- Job: ties one side of a gearbox to a machine's base plate and hull, in a corner that carries a levelling foot.
- Datum: gearbox output shaft and mid-plane; x outward, y across, z up.
- Gearbox: side face y −82.5; front pad x 100, M10 at y −68, z −90. Nuts behind that pad and on the gearbox feet need a spanner from the side. Oil plugs at x −158 (z −118 and −76) and x −38 (z −120).
- Base plate: top z −164; M10 at x −94 and 36, y −62. These also hold the gearbox's feet, underside z −132, on a riser 26 high and 26 wide.
- Hull: its face starts from a line at x −194, y −85 and runs inward at 55° to the gearbox side; five M8 at z −85 to 163, alternately 57 and 28 from that line.
- Tie plate to the opposite side: plane at 51° through x −150, z 140; three M8, 49 apart, y −68.
- Keep clear: 30 mm round the shaft; crank screws beyond y −96, within 185 mm of the shaft.
- Load: half of 7.1 kN upward at x 131.
- 200 a year.

Four neighbours meet this piece in four planes, so one folded sheet with four flanges replaces a plate with welded brackets. It is laser cut and bent from 6.35 mm S355 of the cold-forming grade, to a radius of 8. Holes near the bends are drilled afterwards.

The foot's 3.55 kN acts about 346 mm from the hull's screws and makes 1.2 kNm. The tall web takes this in its plane at some tens of MPa. The 55° kink into the hull is worse, because it turns the pull into plate bending. That sets the thickness, and it is why the reliefs of foot and slope end in half circles.

The web's outer face lies at y −88.85, 7 mm inside the crank screws, and its edge passes 36 mm below the shaft. Three windows open onto the gearbox nuts. A slot and a round hole reach the oil plugs. The sloping flange has 10.5 mm seats for clinch nuts, so its screws go in from outside.

CAD program (build123d, mm):

```python
"""Left cheek: the right one, mirrored. The solid lies on the brief's datum, but the constants count u from the machine's centre (x + 682) and z from the floor (286.35 more than the brief's z)."""

from math import cos, radians, sin, tan
from build123d import *

CHEEK_T = 6.35
CHEEK_R = 8
CHEEK_BEND = CHEEK_T + CHEEK_R
CLEAR = {4: 4.5, 5: 5.5, 6: 6.6, 8: 9, 10: 11, 12: 13, 24: 25}
CLINCH_HOLE = 10.5
BASE_TOP = 122
RISER = 26
FOOT_BOLT_US = (588, 718)
FOOT_BOLT_V = 62
SHAFT_HEIGHT = 132
SHAFT_U, SHAFT_Z = 682, BASE_TOP + CHEEK_T + RISER + SHAFT_HEIGHT
GEAR_HALF = 82.5
GEAR_FRONT = 100
FRONT_BOLT_V = 68
FRONT_BOLT_ZS = (196, 326)
SIDE_PLUGS = [(524, 168), (524, 210), (644, 166)]
CHEEK_V = GEAR_HALF + CHEEK_T
CHEEK_CORNER_U, WING_ANGLE, WING_L = 493, 35, 72
WING_SCREWS = [(57 if k % 2 == 0 else 28, 201 + 62 * k) for k in range(5)]  # from the corner, height
SLOPE, SLOPE_U, SLOPE_Z = 51, 532, 426
SLOPE_BEND, SLOPE_EAR, SLOPE_FLANGE_V = (-70, 20), 60, 52  # the bend ends clear of the wing
CHEEK_WAIST_Z, CHEEK_TAB_Z, CHEEK_FOOT_U, CHEEK_FLANGE_V = 250, (164, 224), (506, 752), 45
CHEEK_RELIEF = 6.4  # width of the reliefs beside its bends; those of the foot and the slope end in a half circle
CHEEK_TRIANGLE = [(518, 240), (596, 240), (518, 336)]
CHEEK_WINDOWS = [(591, 179, 48, 28, 3), (754, 197, 18, 43, 3), (525, 187, 22, 75, 10)]  # the front one ends clear of the tab's bend
CHEEK_HIDDEN_WINDOW = (716, 179, 44, 28, 3)
SENSOR_U = 769  # hole for a sensor that only the right cheek carries; here it stays empty
SENSOR_Z = 141
BRIDGE_SCREW_V = 68
BRIDGE_SCREW_PITCH = 49
HOOD_SIDE_SCREWS = [(511, 385), (511, 355), (557, 351)]
PANEL_Z = (172, 481)


def setback(reach, angle):
    return reach * tan(radians(angle / 2))


def slope(along, out=0):
    """(u, z) on the cheek's sloping flange."""
    a = radians(SLOPE)
    return SLOPE_U - along * cos(a) + out * sin(a), SLOPE_Z + along * sin(a) + out * cos(a)


def outline(points):
    """A polygon; a third number rounds that corner."""
    flat = [p[:2] for p in points]
    if sum(a[0] * b[1] - a[1] * b[0] for a, b in zip(flat, flat[1:] + flat[:1])) < 0:
        flat.reverse()
    with BuildSketch() as s:
        Polygon(*flat, align=None)
        for x, y, r in (p for p in points if len(p) > 2):
            fillet(s.vertices().sort_by_distance((x, y, 0))[0], r)
    return s.sketch


def fold(face, a, b, angle, t, r):
    """The bend of a sheet that lies from 0 to t on face, along a to b with the flange on the left; and the flange's plane, which carries on in the same coordinates."""
    hinge = t + r if angle > 0 else -r
    start, end = (face.from_local_coords((*p, hinge)) for p in (a, b))
    axis = Axis(start, end - start) if angle > 0 else Axis(end, start - end)
    edge = Face(Wire.make_polygon([face.from_local_coords(p) for p in ((*a, 0), (*b, 0), (*b, t), (*a, t))]))
    origin = axis.position + (face.origin - axis.position).rotate(Axis((0, 0, 0), axis.direction), abs(angle))
    x_dir, z_dir = (d.rotate(Axis((0, 0, 0), axis.direction), abs(angle)) for d in (face.x_dir, face.z_dir))
    return Solid.revolve(edge, abs(angle), axis), Plane(origin, x_dir, z_dir)


def make_right_cheek(hooded=False):
    web = Plane((-SHAFT_U, CHEEK_V, -SHAFT_Z), x_dir=(1, 0, 0), z_dir=(0, -1, 0))
    wing_angle = 90 - WING_ANGLE
    back = CHEEK_CORNER_U + setback(CHEEK_R, wing_angle)
    along_wing = lambda s: back + setback(CHEEK_R, wing_angle) - s
    inward = lambda v: CHEEK_V - CHEEK_BEND - v
    nose = SHAFT_U + GEAR_FRONT
    front, foot, low = nose - CHEEK_R, BASE_TOP + CHEEK_BEND, BASE_TOP + 1
    (foot0, foot1), (tab0, tab1), (e0, e1), gap = CHEEK_FOOT_U, CHEEK_TAB_Z, SLOPE_BEND, CHEEK_RELIEF
    edge = lambda e, out=0: slope(e, out - CHEEK_BEND)
    waist = edge((CHEEK_WAIST_Z - edge(0)[1]) / sin(radians(SLOPE)))
    peak = edge((edge(0)[0] - back) / cos(radians(SLOPE)))
    with BuildPart() as p:
        with BuildSketch(web):
            add(outline([(back, low), (foot0 - gap, low), (foot0 - gap, foot), (foot1 + gap, foot), (foot1 + gap, low), (nose, low, 3), (nose, tab0 - gap),
                         (front - gap / 2, tab0 - gap), (front - gap / 2, tab0), (front, tab0), (front, tab1 + 8), (front - 16, CHEEK_WAIST_Z, 5), (*waist, 30), peak]))
            with Locations((foot0 - gap / 2, foot), (foot1 + gap / 2, foot), edge(e1 + gap / 2)):
                Circle(gap / 2, mode=Mode.SUBTRACT)
            add(outline([(*c, 4) for c in CHEEK_TRIANGLE]), mode=Mode.SUBTRACT)
            for u, z, *size in (*CHEEK_WINDOWS, CHEEK_HIDDEN_WINDOW):
                with Locations((u, z)):
                    RectangleRounded(*size, mode=Mode.SUBTRACT)
            with Locations(SIDE_PLUGS[2]):
                Circle(22 / 2, mode=Mode.SUBTRACT)
            with Locations((SENSOR_U, SENSOR_Z)):
                Circle(12.5 / 2, mode=Mode.SUBTRACT)
            if hooded:
                with Locations(*HOOD_SIDE_SCREWS):
                    Circle(CLEAR[5] / 2, mode=Mode.SUBTRACT)
        extrude(amount=CHEEK_T)
        # wing, bolted to the hull
        bend, flange = fold(web, (back, low), peak, -wing_angle, CHEEK_T, CHEEK_R)
        add(bend)
        with BuildSketch(flange):
            add(outline([(back, low), peak, (along_wing(10), peak[1]), (along_wing(10), PANEL_Z[1] - 2, 4), (along_wing(WING_L), PANEL_Z[1] - 2, 4),
                         (along_wing(WING_L), PANEL_Z[0] + 1, 4), (along_wing(8), low)]))
            with Locations(*[(along_wing(s), z) for s, z in WING_SCREWS]):
                Circle(CLEAR[8] / 2, mode=Mode.SUBTRACT)
        extrude(amount=CHEEK_T)
        # foot, between base plate and riser
        bend, flange = fold(web, (foot1, foot), (foot0, foot), 90, CHEEK_T, CHEEK_R)
        add(bend)
        with BuildSketch(flange):
            add(outline([(foot0, foot), (foot1, foot), (foot1, foot - inward(CHEEK_FLANGE_V), 5), (foot0, foot - inward(CHEEK_FLANGE_V), 5)]))
            with Locations(*[(u, foot - inward(FOOT_BOLT_V)) for u in FOOT_BOLT_US]):
                Circle(CLEAR[10] / 2, mode=Mode.SUBTRACT)
        extrude(amount=CHEEK_T)
        # tab on the gearbox's front pad
        bend, flange = fold(web, (front, tab1), (front, tab0), 90, CHEEK_T, CHEEK_R)
        add(bend)
        tip = front + inward(CHEEK_FLANGE_V)
        with BuildSketch(flange):
            add(outline([(front, tab0), (tip, tab0, 5), (tip, tab1 - 10), (tip - 10, tab1), (front, tab1)]))
            with Locations((front + inward(FRONT_BOLT_V), FRONT_BOLT_ZS[0])):
                Circle(CLEAR[10] / 2, mode=Mode.SUBTRACT)
        extrude(amount=CHEEK_T)
        # sloping seat of the tie plate
        bend, flange = fold(web, edge(e1), edge(e0), 90, CHEEK_T, CHEEK_R)
        add(bend)
        with BuildSketch(flange):
            add(outline([edge(e0), (*edge(e0, inward(SLOPE_FLANGE_V)), 4), (*edge(SLOPE_EAR, inward(SLOPE_FLANGE_V)), 4), edge(SLOPE_EAR, -2), edge(e1 + 8, -2), edge(e1)]))
            with Locations(*[edge(k * BRIDGE_SCREW_PITCH, inward(BRIDGE_SCREW_V)) for k in (-1, 0, 1)]):
                Circle(CLINCH_HOLE / 2, mode=Mode.SUBTRACT)
        extrude(amount=CHEEK_T)
    return p.part


hooded = False

with BuildPart() as p:
    add(make_right_cheek(hooded))
    mirror(about=Plane.XZ, mode=Mode.REPLACE)

result = p.part
```
